A 200 A DC breaker senses overload by the heat of one strip in its current path. Design that strip, 50,000 a year. Millimetres from the centre of the case's back: X to the line end, Y across, Z off the panel.

- About 220 micro-ohm between its joints, and an estimated 150 °C at the trip.
- One end lies on the load terminal, 18 wide, top at Z 28, outward from X −55.
- The other end rests on a pad at Z 7. Two braids lie on it, X −33 to −25, Y ±3 to ±11.
- An M2.5 screw enters from below at (−40, 0), 2.5 deep. Above it an armature reaches Z 11.
- Between the ends, a bimetal from Z 13 up sits on the face at X −49, and a yoke up to Z 25 on the opposite face. 3 mm rivets at Y ±4, Z 18.5 join all three.

The resistance decides the material. Between the joints the strip is about 39 mm long, and 18 × 3 mm gives 54 mm². Nickel silver then has 0.3 × 39 / 54 = 0.22 milliohm and makes 0.00022 × 200² = 8.8 W. Copper of the same size would have about 12 micro-ohm and hardly warm the bimetal.

The strip is stamped and bent twice into a step: a lap on the terminal, an upright for bimetal and yoke, and a foot. Inside radii of 3 mm, one thickness, leave the upright flat from Z 13 to 25, so both riveted parts bear on a plane face.

The upper lap is 5 mm long over the full 18 mm width, for brazing. The foot widens to 22 mm at its end, because the two braids lie 6 mm apart and reach that far.

The M2.5 thread is cut in the foot. The screw stops 0.5 mm below its top, clear of the armature.

The part in build123d (millimetres):

```python
"""Heater. Resistance alloy: its middle, where the bimetal sits, runs 30 K above its ends at the trip. Its foot widens under the braids."""

from build123d import *

def turn(point, angle):
    return Vector(point).rotate(Axis.Z, angle)


LENGTH = 165
WIDTH = 41.5
PAD = 7
RIM = 40
TERMINAL_TOP = 28
STRAP_W = 18
ARM_T = 6
HEATER_T, HEATER_R, HEATER_FACE, HEATER_ENDS, HEATER_SCREW_X = 3, 3, -49, (-60, -25), -40  # 220 micro-ohm between its laps
BRAID_W = 8
BRAID_LAP = 8
RIVET_Z = 18.5
RIVET_Y = 4
RIVET_HOLE = 3.1


def outline(corners, radius=0):
    """A face through corners (x, y) or (x, y, radius of this corner)."""
    with BuildSketch() as face:
        with BuildLine():
            FilletPolyline([c[:2] for c in corners], radius=[c[2] if c[2:] else radius for c in corners], close=True)
        make_face()
    return face.sketch


def strip(path, thickness, radius):
    """The side view of a strip bent along a middle line."""
    with BuildSketch() as face:
        with BuildLine():
            middle = FilletPolyline(path, radius=radius + thickness / 2, mode=Mode.PRIVATE)
            for hand in (Side.LEFT, Side.RIGHT):
                add(middle.offset_2d(thickness / 2, side=hand, closed=False))
            for end in (0, 1):
                across = turn(middle % end, 90) * thickness / 2
                Line(middle @ end - across, middle @ end + across)
        make_face()
    return face.sketch


def heater_path():
    x, low, high = HEATER_FACE - HEATER_T / 2, PAD + HEATER_T / 2, TERMINAL_TOP + HEATER_T / 2
    return [(HEATER_ENDS[0], high), (x, high), (x, low), (HEATER_ENDS[1], low)]


side, wide, end, lap = STRAP_W / 2, ARM_T / 2 + BRAID_W, HEATER_ENDS[1], HEATER_ENDS[1] - BRAID_LAP
half = [(HEATER_ENDS[0], side), (lap - 4, side), (lap - 1, wide), (end, wide)]
with BuildPart() as heater:
    with BuildSketch(Plane.XZ):
        add(strip(heater_path(), HEATER_T, HEATER_R))
    extrude(amount=WIDTH, both=True)
    extrude(outline(half + [(x, -y) for x, y in reversed(half)], 1.5), amount=RIM, both=True, mode=Mode.INTERSECT)
    with Locations(Plane.YZ), Locations((RIVET_Y, RIVET_Z), (-RIVET_Y, RIVET_Z)):
        Hole(RIVET_HOLE / 2, 2 * LENGTH)
    with Locations((HEATER_SCREW_X, 0, PAD)):
        Hole(2.5 / 2)  # M2.5

result = heater.part
```
